Under the foredeck of a small boat, something has to take the screws of a bar that carries an antenna and a camera pole. The deck is 4 mm plate in two halves that meet on the centre line. The bar above it is 20 mm thick, and its M8 × 35 screws stand 345, 700, 1,060 and 1,420 mm from the stem. A bulkhead crosses at 1,500 mm and the bar starts at 320 mm. In a slam the pole puts about 65 N m on the bar, whose edges are 35 mm from the screws. The space below is closed for good, so no one can hold a nut. Ten a year.

With no access from below, the threads must be in the piece itself. A screw passes 24 mm of bar and deck, which leaves 11 mm of its 35 for thread, so I take flat bar 12 mm thick. If one screw resists the whole 65 N m at 35 mm, it pulls 1.9 kN, which is little for 11 mm of M8 thread even in aluminium softened by welding.

The same bar can back the deck's middle seam. At 50 mm wide it gives each half 25 mm to lie on, and one weld joins all three. It runs from 320 to 1,500 mm, where it ends against the bulkhead. Stock 6061-T6 flat bar is sawn to 1,180 mm and welded in without holes, because the screws stand on the seam and its weld would run into finished threads. The weld is dressed flush for the bar above. Then, before the deck goes onto the hull, a jig guides a 6.8 mm drill through deck and flat bar at the four screw positions; the holes are opened to 9 mm in the deck and tapped M8 in the flat bar.

The model, in build123d:

```python
"""King plank. Tapped backing under the centre bar, ahead of the collision bulkhead"""

from build123d import *

TRUNK_END = 5530
THIN = 4
BULKHEADS = (1500, 3290, 4300, TRUNK_END - THIN)  # bays: void, electronics, fuel, engines, jets
BAR_X = (320, 1625)
BAR_SCREWS = (345, 700, 1060, 1420)
PLANK_W, PLANK_T = 50, 12
HANGING = (Align.CENTER, Align.CENTER, Align.MAX)


def drill(places, diameter, depth=None):
    """Holes down from these places: through the whole piece, or to a depth with a flat bottom."""
    with Locations(*places):
        if depth is None:
            Cylinder(diameter / 2, 400, mode=Mode.SUBTRACT)
        else:
            Cylinder(diameter / 2, depth, align=HANGING, mode=Mode.SUBTRACT)


with BuildPart() as bar:
    with Locations((BAR_X[0], 0)):
        Box(BULKHEADS[0] - BAR_X[0], PLANK_W, PLANK_T, align=(Align.MIN, Align.CENTER, Align.CENTER))
    drill([Pos(x, 0) for x in BAR_SCREWS], 8)

result = bar.part
```
